Flasks and flat culture plates stand on shelves in a humid 37 °C chamber. Each shelf carries 70 N, spread out, and warm air must rise through it.

The shelf slides between two side panels 624 mm apart. From each panel a ledge projects 11 mm, running from 51 to 451 mm behind the chamber's front. Above the ledge, 13 mm over its upper face, are bumps that project 5 mm; they hold the shelf's sides down when it is drawn out. An air duct closes the space at 482 mm. The front must stay clear of a door fitting that reaches 20 mm in.

Users draw it with one hand, lift it out without tools, wipe it with ethanol and autoclave it at 121 °C. Four go into each cabinet, so 8,000 a year.

Autoclave and damp settle the material: 304, in 1 mm sheet. At 8,000 a year a turret press punches the 8 mm holes with one standard tool and a brake folds the edges.

The sheet is 620 x 450 mm. That gives 2 mm of play at each panel and 9 mm of overlap on each ledge, and 7 mm remains if the shelf is pushed to one side. The sides turn up 12 mm, so they pass under the bumps with 1 mm to spare and catch on them if the shelf tips.

The rear lip also turns up and keeps flasks off the duct. The front one turns down, which leaves a flat entry for plates and a hold for the fingers. These two lips alone, at 35 N each over 602 mm, would sag 3.6 mm; the sheet between them sags more, and that must be measured.

The 480 holes of 8 mm are staggered for the air, with 16 mm of metal between neighbours.

The part in CadQuery (millimetres):

```python
"""Shelf. The origin is the middle of the sheet's underside, 257 mm behind the chamber's front when the shelf meets the duct; -Y is the front, +Z is up."""

import cadquery as cq

SHEET = 1
SHELF_W, SHELF_D, SHELF_RIM, SHELF_HOLE = 620, 450, 12, 8
SHELF_PITCH, SHELF_GRID = (24, 21), (24, 20)
SIDES = (-1, 1)

x, y, rim = SHELF_W / 2, SHELF_D / 2, SHELF_RIM
t, bend = SHEET, 2 * SHEET  # the inside radius of a bend is the sheet's thickness

# Plate with the left and right rims turned up
sides = (
    cq.Workplane("XZ")
    .moveTo(-x, rim)
    .lineTo(-x, bend)
    .tangentArcPoint((bend - x, 0), relative=False)
    .lineTo(x - bend, 0)
    .tangentArcPoint((x, bend), relative=False)
    .lineTo(x, rim)
    .lineTo(x - t, rim)
    .lineTo(x - t, bend)
    .tangentArcPoint((x - bend, t), relative=False)
    .lineTo(bend - x, t)
    .tangentArcPoint((t - x, bend), relative=False)
    .lineTo(t - x, rim)
    .close()
    .extrude(y - 2, both=True)
    .edges("|X and >Z")
    .chamfer(6)
)

# Plate with the front lip turned down and the back rim turned up
front_back = (
    cq.Workplane("YZ")
    .moveTo(t - y, t - rim)
    .lineTo(t - y, -t)
    .tangentArcPoint((bend - y, 0), relative=False)
    .lineTo(y - bend, 0)
    .tangentArcPoint((y, bend), relative=False)
    .lineTo(y, rim)
    .lineTo(y - t, rim)
    .lineTo(y - t, bend)
    .tangentArcPoint((y - bend, t), relative=False)
    .lineTo(bend - y, t)
    .tangentArcPoint((-y, -t), relative=False)
    .lineTo(-y, t - rim)
    .close()
    .extrude(x - 2, both=True)
    .edges("|Y and (>Z or <Z)")
    .chamfer(6)
)

shelf = sides.union(front_back)

# Hole in the front lip
shelf = shelf.cut(
    cq.Workplane("XZ", origin=(x - 16, -y, -6.5)).circle(2).extrude(-3)
)

# Staggered holes in the plate
(dx, dy), (across, rows) = SHELF_PITCH, SHELF_GRID
for s in SIDES:
    holes = (
        cq.Workplane("XY", origin=(s * dx / 4, s * dy / 2, 0))
        .rarray(dx, 2 * dy, across, rows // 2)
        .circle(SHELF_HOLE / 2)
        .extrude(SHEET)
    )
    shelf = shelf.cut(holes)

result = shelf
```
